Two joints of a robot's wrist need tying together at a right angle. The datum is the point where their axes cross: x forward along the roll axis, y along the pitch axis.

**Roll joint.** Its output faces forward at x −46: a 12 mm spigot, six M3 threads on a 21 mm circle and a 2.5 mm dowel on that circle.

**Pitch joint.** Its 64 mm flange seats at y 34, from the +y side. Behind the flange is a 52 mm pilot, then a body and a round board, up to 51 mm across, that run to y −23. Four M2.5 × 10 screws come through the 4.5 mm flange on a 58 mm circle, with a 2.5 mm dowel on that circle.

**Cover.** Three M3 screws come in along z, against a face at z −32, at (x, y) = (−42, 30), (−13, 30) and (−42, 4).

Each joint may give 11 N m at peak. The covers leave about 48 mm of radius round the roll axis. Forty a year.

Squareness between the axes matters most, so both seats belong to one solid piece. A length of extruded 6061 angle already has the shape. It is sawn off and milled on both legs.

The legs are 8 mm thick and 64 mm wide, the width of the pitch joint's flange, and are rounded about each joint's axis to stay inside the covers.

The first leg has a 12 mm pilot bore and six clearance holes. At 2 kN a screw, friction holds 6 × 2,000 × 0.15 × 0.0105 = 19 N m against the 11 N m peak. The second is bored 52 mm right through, so the joint's body sits inside the bend. That leaves a rim 6 mm wide, tapped M2.5 for the four screws, which get 5.5 mm of thread.

The cover's three M3 holes go 6 mm into the legs' edges, at mid-thickness. They are not in one line, so the cover can't rock.

The part in build123d (millimetres):

```python
"""Wrist bracket."""

import math
from collections import namedtuple
from types import SimpleNamespace
from build123d import *

J4_FACE = -46
J5_SEAT = 34
BEND_FIXINGS = [(-42, J5_SEAT - 4), (-13, J5_SEAT - 4), (-42, 4)]
BRACKET_WIDTH = 64
BRACKET_THICK = 8
BOARD = 1.6
PITCH = {2.5: 0.45, 3: 0.5, 4: 0.7, 5: 0.8, 6: 1.0, 7: 0.75, 8: 1.0, 12: 1.0}
CLEARANCE = {2.5: 2.9, 3: 3.4, 4: 4.5, 5: 5.5}
KEY_LENGTH = 6
REAM_STOCK = 0.2  # a reamed hole is drilled so much smaller
DOWEL_PLAY = 0.02
DOWEL_PRESS = 0.02
ENCODER_HUB, ENCODER_RING, SENSOR_ROOM = 4.5, 6.6, 1.4  # on the shaft, past its end, and on to the board
CUP_WASHER = 2
TUBE_SEAT = 12
SHIM, SHIM_PLAY = 0.1, 0.4  # beside a ring of full width; its play clears the seat's corner
SPACER_LAND = 10
SHIELD_FLANGE, END_FLOAT, SPRING_ROOM = 2, 0.5, 1.5


def module_sizes(**sizes):
    """A joint module. Its z runs from the output face back to the drive board."""
    m = SimpleNamespace(**sizes)
    m.flange_front = m.face - 1.5
    m.flange_back = m.flange_front + m.flange_thick
    m.spline_z, m.cup_z = m.face - m.spline, m.face - m.gear_length
    m.washer_z = m.cup_z - CUP_WASHER
    m.race_z, m.tube_z = m.washer_z - m.race[2], m.washer_z - TUBE_SEAT
    m.shim_z = m.race_z - SHIM
    m.shims = {"Inner": (m.race[0] + SHIM_PLAY, m.shoulders[0]), "Outer": (m.shoulders[1], m.race[1] - SHIM_PLAY)}
    m.cap_z, m.case = m.face + m.gear_thread - m.gear_bolts[3], m.gear_bolts[0] + 6
    m.seal_z = m.face + 2
    m.bearing_z = m.seal_z + m.seal[2] + 1
    m.stator_z = m.bearing_z + m.bearing[2] + 1
    m.rotor_z = m.stator_z + (m.stator_length - m.stack) / 2
    m.shield_z = m.stator_z + m.stator_length + 2
    m.rear_z = m.shield_z + END_FLOAT  # the rear bearing slides in the end shield, and a wave spring preloads both bearings
    m.shield_seat = END_FLOAT + m.bearing[2] + SPRING_ROOM
    m.shield_thick = m.shield_seat + 1.5
    m.brake_z = m.shield_z + m.shield_thick
    m.housing_end = m.brake_z - SHIELD_FLANGE
    m.waist = m.stator_z - 3, m.housing_end - SPACER_LAND
    m.shaft_start, m.shaft_end = min(m.spline_z, m.face - KEY_LENGTH), m.brake_z + m.brake[1] + 0.5 + ENCODER_HUB
    m.tube, m.tube_bearing_z = m.tube_bearing[0], m.shaft_end - m.tube_bearing[2]
    m.ring_face = m.shaft_end + ENCODER_RING
    m.board_z = m.ring_face + SENSOR_ROOM
    m.board_top = m.board_z + BOARD
    m.sleeve = math.ceil(m.sleeve_out + m.board_top + 0.4)
    m.notch_z, m.rim_r = m.shield_z + 1, m.board / 2 - 1.5  # the motor's lead leaves the housing, and passes the board
    m.keys = [(m.cam_seat / 2, m.face - 2.2), (m.rotor_seat / 2, m.rotor_z + m.stack / 2 + 0.5), (m.bearing[0] / 2, m.brake_z + 4)]
    return m


SMALL = dict(family="small", output_pilot=12, dowel=(2.5, 10), dowel_out=4.5, gear_thread=4.5, wire_bore=6.35, sleeve_out=9,
             tube_bearing=(8, 12, 3.5), bearing=(15, 24, 5), seal=(15, 21, 3), shaft_bore=8.8, cam_seat=13, collar=17.5, rotor_seat=16,
             stator=(24, 38), body=49, spacer_r=21.8, lead_r=16, brake=(36, 11), brake_bolts=(31.5, 2, 2.5, 16),
             board=51, socket_r=21, skin_socket=(11.5, -16), motor_plug=8, spring=(18.5, 23.6, 0.3, 30), bearing_names=("6802", "MR128"))
SIZE_14 = module_sizes(**SMALL, size=14, gear=50, gear_length=11, spline=4.5, gear_bolts=(44, 6, 3, 30), cup=35.5, boss=(11, 23, 1.4), cup_bolts=(17, 9, 3, 8),
                       race=(25, 37, 10), shoulders=(28, 34), output=30, output_bolts=(21, 6, 3, 14),
                       face=30, flange=64, flange_thick=4.5, pilot=52, mount_bolts=(58, 4, 2.5, 10), from_behind=False, stack=6, stator_length=12)


def facing(origin, z, x):
    return Plane(origin=origin, z_dir=z, x_dir=x)


PX, PY, PZ = Vector(1, 0, 0), Vector(0, 1, 0), Vector(0, 0, 1)
J5_FACE = J5_SEAT + SIZE_14.flange_back
J4_OUT = facing((J4_FACE, 0, 0), -PX, PZ)
J5_IN = facing((0, J5_FACE, 0), -PY, PX)
Holes = namedtuple("Holes", "plane spots d depth kind through", defaults=["drill", True])  # the plane looks out of the metal


def pins(plane, spots, d, length, mode=Mode.ADD):
    with BuildSketch(plane) as circles:
        with Locations(*spots):
            Circle(d / 2)
    extrude(circles.sketch, amount=length, mode=mode)


def drill(*patterns):
    for h in patterns:
        pins(h.plane, h.spots, h.d, -h.depth, Mode.SUBTRACT)
        if h.kind == "tap" and not h.through:
            pins(h.plane, h.spots, h.d - PITCH[h.d], -h.depth - 3 * PITCH[h.d], Mode.SUBTRACT)
        if h.kind == "ream" and not h.through:
            pins(h.plane, h.spots, h.d - REAM_STOCK, -h.depth - 1, Mode.SUBTRACT)


def circle_of(diameter, count, first=0):
    return [(diameter / 2 * math.cos(a), diameter / 2 * math.sin(a)) for a in (math.radians(first + 360 * k / count) for k in range(count))]


def down(z):
    return facing((0, 0, z), -PZ, PX)


def flipped(plane, offset=0):
    return facing(plane.offset(offset).origin, -plane.z_dir, plane.x_dir)


CENTRE = [(0, 0)]


def output_spots(m):
    return circle_of(*m.output_bolts[:2], 180 / m.output_bolts[1])


def mount_spots(m):
    return circle_of(*m.mount_bolts[:2], 180 / m.mount_bolts[1])


def output_seat(m, plane, thick):
    """Pilot bore, screw holes and dowel hole where a link lies on a module's output."""
    return [Holes(plane, CENTRE, m.output_pilot, thick, "bore"), Holes(plane, output_spots(m), CLEARANCE[m.output_bolts[2]], thick),
            Holes(plane, [(m.output_bolts[0] / 2, 0)], m.dowel[0] + DOWEL_PLAY, thick, "ream")]


def mount_holes(m, plane, depth, tapped, through=True):
    d = m.mount_bolts[2]
    return Holes(plane, mount_spots(m), d, depth, "tap", through) if tapped else Holes(plane, mount_spots(m), CLEARANCE[d], depth)


def housing_seat(m, plane, thick, through=True):
    """Pilot bore, screw holes and dowel hole where a module's flange lies on a link."""
    seat = flipped(plane, m.flange_back)
    return [Holes(seat, CENTRE, m.pilot, thick, "bore"), mount_holes(m, seat, thick, not m.from_behind, through),
            Holes(seat, [(m.mount_bolts[0] / 2, 0)], m.dowel[0] - DOWEL_PRESS, thick, "ream", through)]


def mirrored(spots):
    return [(u, -v) for u, v in spots]


def round_leg(plane, length, width, thick):
    """One leg of an angle: round about the plane's origin, and running along its x to the corner."""
    with BuildSketch(plane) as leg:
        SlotCenterPoint((length, 0), (0, 0), width)
        with Locations((length - 200, 0)):
            Rectangle(400, 400, mode=Mode.INTERSECT)
    extrude(leg.sketch, amount=-thick)


def fixing_holes(fixings):
    return Holes(down(-BRACKET_WIDTH / 2), mirrored(fixings), 3, 6, "tap", False)


def bracket_holes(output, housing, fixings):
    return [*output_seat(SIZE_14, output, BRACKET_THICK), *housing_seat(SIZE_14, housing, BRACKET_THICK), fixing_holes(fixings)]


WRIST_BRACKET_HOLES = bracket_holes(J4_OUT, J5_IN, BEND_FIXINGS)

with BuildPart() as bracket:
    round_leg(facing(J4_OUT.origin, -PX, PY), J5_SEAT, BRACKET_WIDTH, BRACKET_THICK)
    round_leg(facing((0, J5_SEAT, 0), PY, -PX), -J4_FACE, BRACKET_WIDTH, BRACKET_THICK)
    drill(*WRIST_BRACKET_HOLES)

result = bracket.part
```
